This part drives one rear wheel from a differential and also carries that wheel. All positions are mm inboard of the wheel's middle plane; minus is outboard.

- The differential's centre is at 222. Its side gear has an internal involute spline, module 0.5, 32 teeth, pressure angle 20°, and ends at 195.
- A seal for an 18 mm shaft has its lip, 17.4 mm across when free, near 176. The part enters through it from outside, spline first.
- A 20 mm bore surrounds it from 172 to 168, and a 36 mm bore further out.
- Ball bearing, 20 × 42 × 12: from 47 to 35, then a 7 mm spacer.
- Wheel hub: 20 mm bore with a keyway for a 6 × 32 key, from 28 to −13. A 5 mm washer and an M12 lock nut hold it.
- Torque: 66 N m. Wheel load in a knock: 1,200 N.

300 a year.

Apart from a neck, diameters grow from the spline to the shaft's middle, so it can enter from the wheel's side. The spline's 17 mm tip passes the seal's lip without touching it, and the 18 mm land then runs in it.

Between spline and land a 14.5 mm neck gives the hob room to run out. It is the weakest section in torsion: 16 × 66,000 / (π × 14.5³) = 110 MPa. At the bearing, 1,200 N × 41 mm = 49 N m bends the 20 mm seat to 63 MPa. 42CrMo4 suits both, and its spline can be hardened.

The middle is left at 25 mm, the size of the bright bar, and its end is the bearing's shoulder. The 20 mm seat is ground in one length for bearing and hub. It stops 1.5 mm short of the hub's outer face, so that the nut clamps the hub and not the shaft. The key's seat is milled, and the end carries 22 mm of M12 thread.

The part in FreeCAD (millimetres):

```python
"""Right half shaft. z = 0 is the wheel's middle plane and +z points outboard, so the brief's positions appear here with their signs reversed."""

import math
import FreeCAD as App
import Part
from FreeCAD import Vector

BOTH = (-1, 1)
LEAD_IN = 0.5
TRACK = 594
WHEEL_Y = TRACK / 2
HUB_OUT = 13
SPINDLE_END = HUB_OUT - 1.5
THREAD_L = 22
END_BEARING = -35
HUB_KEY, HUB_KEY_AT = (6, 32), -9
DIFF_Y = 75
SEAL_D = 18
DIFF_FROM_WHEEL = -WHEEL_Y + DIFF_Y
# involute spline with ISO 53 teeth, measured from the middle of the differential; 21 MPa on its flanks at 66 N m
MODULE, TEETH, SPLINE_PLAY = 0.5, 32, 0.04
SPLINE_START, SPLINE_END = DIFF_FROM_WHEEL + 9, DIFF_FROM_WHEEL + 28
SPLINE_TIP = MODULE * (TEETH + 2)
NECK, SEAL_LAND = (14.5, DIFF_FROM_WHEEL + 41), DIFF_FROM_WHEEL + 64  # the hob runs out in the neck
KEY_FLOOR = 12.8 - 0.3 - 6  # DIN 6885: the hub's groove from the axis, less the clearance and the key's height


def flank(addendum=1.1, dedendum=1.25):
    """(radius, half angle) up one involute flank, from root to tip."""
    pitch, pressure = MODULE * TEETH / 2, math.radians(20)
    base = pitch * math.cos(pressure)
    root, tip = pitch - dedendum * MODULE, pitch + addendum * MODULE

    def involute(r):
        a = math.acos(min(base / r, 1))
        return math.tan(a) - a

    def half(r):
        return (MODULE * math.pi / 2 - SPLINE_PLAY) / (2 * pitch) + involute(pitch) - involute(r)

    return [(r, half(r)) for r in (root, base, pitch, tip)]


def polar(r, angle):
    return Vector(r * math.cos(angle), r * math.sin(angle), SPLINE_START)


def teeth():
    """The spline's outline; one tooth points along +x."""
    side, step, edges = flank(), 2 * math.pi / TEETH, []
    for k in range(TEETH):
        rising, falling = [[polar(r, k * step + s * half) for r, half in side] for s in BOTH]
        following = polar(side[0][0], (k + 1) * step - side[0][1])
        edges += [
            Part.LineSegment(rising[0], rising[1]).toShape(),
            Part.Arc(rising[1], rising[2], rising[3]).toShape(),
            Part.LineSegment(rising[3], falling[3]).toShape(),
            Part.Arc(falling[3], falling[2], falling[1]).toShape(),
            Part.LineSegment(falling[1], falling[0]).toShape(),
            Part.LineSegment(falling[0], following).toShape(),
        ]
    return Part.Face(Part.Wire(edges))


def key_seat(key, z):
    """The cutter for the seat of a round-ended key, on the shaft's +x side."""
    r, reach = key[0] / 2, (key[1] - key[0]) / 2
    low, high = z - reach, z + reach
    a, b = Vector(KEY_FLOOR, -r, low), Vector(KEY_FLOOR, r, low)
    c, d = Vector(KEY_FLOOR, r, high), Vector(KEY_FLOOR, -r, high)
    outline = Part.Wire([
        Part.Arc(a, Vector(KEY_FLOOR, 0, low - r), b).toShape(),
        Part.LineSegment(b, c).toShape(),
        Part.Arc(c, Vector(KEY_FLOOR, 0, high + r), d).toShape(),
        Part.LineSegment(d, a).toShape(),
    ])
    return Part.Face(outline).extrude(Vector(20, 0, 0))


# (radius, z) along the turned surface, with a lead-in chamfer on the outer corners
shoulder = END_BEARING - 12
thread_end = SPINDLE_END + THREAD_L
contour = [
    (0, SPLINE_START),
    (SPLINE_TIP / 2 - LEAD_IN, SPLINE_START),
    (SPLINE_TIP / 2, SPLINE_START + LEAD_IN),
    (SPLINE_TIP / 2, SPLINE_END),
    (NECK[0] / 2, SPLINE_END),
    (NECK[0] / 2, NECK[1]),
    (SEAL_D / 2 - LEAD_IN, NECK[1]),
    (SEAL_D / 2, NECK[1] + LEAD_IN),
    (SEAL_D / 2, SEAL_LAND),
    (12.5 - LEAD_IN, SEAL_LAND),
    (12.5, SEAL_LAND + LEAD_IN),
    (12.5, shoulder - LEAD_IN),
    (12.5 - LEAD_IN, shoulder),
    (10, shoulder),
    (10, SPINDLE_END - LEAD_IN),
    (10 - LEAD_IN, SPINDLE_END),
    (6, SPINDLE_END),
    (6, thread_end - LEAD_IN),
    (6 - LEAD_IN, thread_end),
    (0, thread_end),
]
profile = Part.Face(Part.makePolygon([Vector(r, 0, z) for r, z in contour + contour[:1]]))
shaft = profile.revolve(Vector(0, 0, 0), Vector(0, 0, 1), 360)
# the seam of the turned faces lies in a tooth gap, away from the key
shaft.rotate(Vector(0, 0, 0), Vector(0, 0, 1), 180 + 180 / TEETH)

length = SPLINE_END - SPLINE_START
gaps = Part.makeCylinder(SEAL_D, length, Vector(0, 0, SPLINE_START))
gaps = gaps.cut(teeth().extrude(Vector(0, 0, length)))
shaft = shaft.cut(gaps)
shaft = shaft.cut(key_seat(HUB_KEY, HUB_KEY_AT))

result = shaft
Part.show(result)
```
